A solenoid valve for cleaning solution sits on the upright side wall of a facade robot's belly. It needs a housing that keeps rain and spray off. Sizes count from the valve's centre on that wall; "out" is away from it.

- The wall closes the housing's open side. It has four 4.5 mm holes, 51 mm fore and aft and 29 mm up and down from the centre, reached from inside the belly. The valve's cable comes through the wall too, in a 9 mm hole 24 mm above the centre.
- Valve: 82 × 26 mm at its base, 56 mm out. A regulator in its front port reaches 71 mm out.
- An 8 mm tube enters from the front, level with the centre and 112 mm out, and bends back to the regulator with a radius of about 26 mm.
- The outlet tube leaves downward, 33 mm behind the centre and 52 mm out, into a PVC elbow whose socket is 20 mm wide and 12 mm deep. Its rim lies 36 mm below the centre.
- Struts fore and aft leave 200 mm of length.
- No load but its own parts. 50 a year.

This is a deep box with a spout, a side entry and screw posts. Fifty a year do not pay for a mould, and welded sheet would need several pieces. Sintered PA12 gives all of it at once, and paint covers it.

The box is 114 mm long, 70 mm high and 142 mm deep, with 2.5 mm walls. From the tube's line at 112 mm out to the regulator's end at 71 mm there are 41 mm, enough for the 26 mm bend.

Posts 9 mm square stand in the corners, 16 mm deep, with 3.2 mm holes for 4.2 mm tapping screws driven from inside the belly. No screw goes through the outside, so none can leak. Against a bare rim, rain that lies on the flat top could creep in along the wall, so the rim gets a bead of neutral silicone all round before the screws are driven. A knife parts it when the valve needs service, and a leak inside still drains through the spout, round the tube.

The spout is 19.8 mm across and 13 mm long, to be glued into the elbow; its 14 mm bore passes the tube freely. The tube's entry is a 13 mm hole, sized for a rubber grommet. The outer edges are rounded by 3 mm.

The model, in FreeCAD:

```python
"""Far valve box. Its rim is bedded on the belly in neutral silicone."""

import FreeCAD as App
import Part
from FreeCAD import Vector

SIDES = (-1, 1)
BOX_L = 114
BOX_H = 70
BOX_OUT = 142
BOX_WALL = 2.5
BOX_SCREWS = [(a * (BOX_L / 2 - 6), b * (BOX_H / 2 - 6)) for a in SIDES for b in SIDES]
SPOUT_X = -33
SPOUT_OUT = 52
TUBE_HOLE, BOX_INLET_OUT = 13, 112
PIPE_D = 20
ELBOW_SOCKET = 12
UP = Vector(0, 0, 1)
DOWN = Vector(0, 0, -1)
WALL = Vector(1, 0, 0)


def block(x0, x1, y0, y1, z0, z1):
    return Part.makeBox(x1 - x0, y1 - y0, z1 - z0, Vector(x0, y0, z0))


def boss(point, way, d, height):
    return Part.makeCylinder(d / 2, height, Vector(*point), way)


def drill(points, face, d, depth):
    """Holes from points on a face that looks along face."""
    return [Part.makeCylinder(d / 2, depth, Vector(*p), face * -1) for p in points]


floor, spout = -BOX_H / 2, (SPOUT_X, SPOUT_OUT)
box = block(-BOX_L / 2, BOX_L / 2, 0, BOX_OUT, floor, -floor)
box = box.makeFillet(3, [e for e in box.Edges if e.CenterOfMass.y > 1])
box = box.cut(block(BOX_WALL - BOX_L / 2, BOX_L / 2 - BOX_WALL, 0, BOX_OUT - BOX_WALL, floor + BOX_WALL, -floor - BOX_WALL))

solids = [block(x - 4.5, x + 4.5, 0, 16, z - 4.5, z + 4.5) for x, z in BOX_SCREWS]
solids.append(boss((*spout, floor), DOWN, PIPE_D - 0.2, ELBOW_SOCKET + 1))
box = box.multiFuse(solids).removeSplitter()

holes = drill([(x, 0, z) for x, z in BOX_SCREWS], Vector(0, -1, 0), 3.2, 13)
holes += drill([(*spout, floor + BOX_WALL)], UP, 14, ELBOW_SOCKET + 1 + BOX_WALL)
holes += drill([(BOX_L / 2, BOX_INLET_OUT, 0)], WALL, TUBE_HOLE, BOX_WALL)
for hole in holes:
    box = box.cut(hole)

result = box.removeSplitter()
Part.show(result)
```
